Two curved ABS bands, one above the other, form the front end of the robot's skirt. At each corner they must be joined from behind, and at the same spot a screw holds the skirt to the chassis. Design the joining piece, 20 a year.

Take the screw's axis as datum. The bands' inner faces curve to a 186 mm radius about a vertical line. The lower band ends 5 mm above the axis, the upper runs from 7 to 87 mm above it. The lower one has a notch 52 mm wide whose floor is 7 mm below the axis, with its corners there rounded to 7 mm. The screw is an M5 × 10 with a 9.5 mm head, driven through this notch. A steel lug with its thread has its face 14 mm behind the bands and needs 6 mm of the screw.

One-handed pull: 150 N. The notch must look finished from outside.

I print a block in ABS, so that it can be cemented to bands of the same plastic. Printing also gives the curved front without a tool; it is then filled and painted with the skirt.

The front is crowned to the 186 mm radius and sits on a 0.1 mm bond line. The block is 64 mm wide and 120 mm tall. The upper band gets 53 mm of that height. A hand grips this band by its top edge, 53.5 mm above the middle of the bond, so the 150 N pull loads the bond's upper edge with 150 / (64 × 53) + 6 × 150 × 53.5 / (64 × 53²) = 0.31 MPa. Cemented ABS bears that many times over.

A round-ended recess, 52 × 16 mm, lies behind the notch. The opening between the bands is 14 mm high, so the recess hides its upper and lower edges by 1 mm each. Only in the notch's two upper corners, which are square, do the round ends leave up to 4 mm of the block's front in sight, painted like the skirt.

The recess leaves a 4 mm floor with a 6 mm hole. The screw then has its 6 mm for the lug, and the flat back rests on the lug's face.

The model, in CadQuery:

```python
"""Front seam pocket."""

import math

import cadquery as cq

SKIRT_WALL = 4
FRONT_END = (-1, 443, 1200, 6, 188, 77, 6)
POCKET_LENGTH = 52
POCKET_DEPTH = 12
POCKET_FLOOR = 10
POCKET_BACK = 14
POCKET_BLOCK = 120
CLEAR = {3: 3.4, 4: 4.5, 5: 5.5, 6: 6.6, 8: 9, 10: 11}

radius = FRONT_END[4] - SKIRT_WALL / 2
half_width = (POCKET_LENGTH + 12) / 2
edge_x = math.sqrt(radius**2 - half_width**2) - radius

floor = cq.Workplane("YZ", origin=(-POCKET_FLOOR, 0, 0))

pocket = (
    cq.Workplane("XY")
    .moveTo(-POCKET_BACK, -half_width)
    .lineTo(edge_x, -half_width)
    .threePointArc((0, 0), (edge_x, half_width))
    .lineTo(-POCKET_BACK, half_width)
    .close()
    .extrude(POCKET_BLOCK / 2, both=True)
    .copyWorkplane(floor)
    .slot2D(POCKET_LENGTH, POCKET_DEPTH + 4)
    .cutBlind(POCKET_BACK)
    .copyWorkplane(floor)
    .circle((CLEAR[5] + 0.5) / 2)
    .cutBlind(-POCKET_BACK)
)

result = pocket
```
